This is the fixed half of a scooter's driven pulley. It takes half of the belt's 10 N m and passes it to a steel sleeve on the pulley's axis.

The datum is the belt-side face of the sleeve's foot, and the sheave's centre finishes flush with it. The foot is 38.9 mm across and runs 6.5 mm back from the datum; in front of it the sleeve is 34 mm across.

The belt's flank leans 14° from the plane of the pulley, falling away from the datum outward. It passes through radius 55 mm at 7.7 mm behind the datum. The belt's outer edge works between radius 31 mm and radius 55 mm, or 57 mm for the widest belt.

The case leaves 130 mm diameter, and 16 mm behind the datum. The belt can push 500 N on half of the face. Speed reaches 8,500 rpm, in dry, abrasive dust. We need 100,000 a year.

A thin cone with one constant wall suits a press tool, and 100,000 a year pays for it. I use DC01 sheet, 2.5 mm thick, pierced and then welded to the sleeve. Nitrocarburising after welding gives the soft sheet a face that resists belt dust, with no quench to warp it.

The 14° line meets the datum at radius 24.1 mm. Inside that the centre is flat, so the weld runs round a square joint. A 10 mm bend joins flat and cone. The 39 mm bore leaves 0.05 mm a side round the sleeve, close enough for a seam through the whole sheet.

The outside is 118 mm. The rim turns back with a 3.5 mm radius to 11.5 mm behind the datum, which stiffens the edge against the 500 N and leaves no sharp lip. The rounding starts at radius 56.3 mm, so the widest belt overlaps it by less than 1 mm. I accept that to keep the sheave small.

The model, in FreeCAD:

```python
"""Fixed sheave, belt side up. Z = 0 is the rim's back edge; the brief's datum is at Z = SHEAVE_H."""

from math import radians, sin, tan
import FreeCAD as App
import Part
from FreeCAD import Vector

SHEAVE_D, SHEAVE_T, SHEAVE_H = 118, 2.5, 11.5
CONE = 14  # half of the belt groove
RIM_H, RIM_BEND, CONE_BEND = 2.8, 3.5, 10
FLAT_R = SHEAVE_D / 2 - (SHEAVE_H - RIM_H) / tan(radians(CONE))
FIXED_BORE = 39

bore = FIXED_BORE


def bend_arc(before, corner, after, radius):
    """Arc that rounds the corner between its two neighbours."""
    to_before = (before - corner).normalize()
    to_after = (after - corner).normalize()
    half = to_before.getAngle(to_after) / 2
    setback = radius / tan(half)
    middle = (to_before + to_after).normalize() * (radius / sin(half) - radius)
    return Part.Arc(
        corner + to_before * setback,
        corner + middle,
        corner + to_after * setback,
    )


# corners of the sheet's section, upper and under side
bore_top = Vector(bore / 2, 0, SHEAVE_H)
cone_top = Vector(FLAT_R, 0, SHEAVE_H)
rim_top = Vector(SHEAVE_D / 2, 0, RIM_H)
rim_outer = Vector(SHEAVE_D / 2, 0, 0)
rim_inner = Vector(SHEAVE_D / 2 - SHEAVE_T, 0, 0)
rim_under = Vector(SHEAVE_D / 2 - SHEAVE_T, 0, RIM_H - SHEAVE_T * tan(radians((90 - CONE) / 2)))
cone_under = Vector(FLAT_R - SHEAVE_T * tan(radians(CONE / 2)), 0, SHEAVE_H - SHEAVE_T)
bore_under = Vector(bore / 2, 0, SHEAVE_H - SHEAVE_T)

cone_top_arc = bend_arc(bore_top, cone_top, rim_top, CONE_BEND)
rim_top_arc = bend_arc(cone_top, rim_top, rim_outer, RIM_BEND)
rim_under_arc = bend_arc(rim_inner, rim_under, cone_under, RIM_BEND - SHEAVE_T)
cone_under_arc = bend_arc(rim_under, cone_under, bore_under, CONE_BEND - SHEAVE_T)

section = [
    Part.LineSegment(bore_top, cone_top_arc.StartPoint),
    cone_top_arc,
    Part.LineSegment(cone_top_arc.EndPoint, rim_top_arc.StartPoint),
    rim_top_arc,
    Part.LineSegment(rim_top_arc.EndPoint, rim_outer),
    Part.LineSegment(rim_outer, rim_inner),
    Part.LineSegment(rim_inner, rim_under_arc.StartPoint),
    rim_under_arc,
    Part.LineSegment(rim_under_arc.EndPoint, cone_under_arc.StartPoint),
    cone_under_arc,
    Part.LineSegment(cone_under_arc.EndPoint, bore_under),
    Part.LineSegment(bore_under, bore_top),
]
face = Part.Face(Part.Wire([curve.toShape() for curve in section]))

result = face.revolve(Vector(0, 0, 0), Vector(0, 0, 1), 360)
Part.show(result)
```
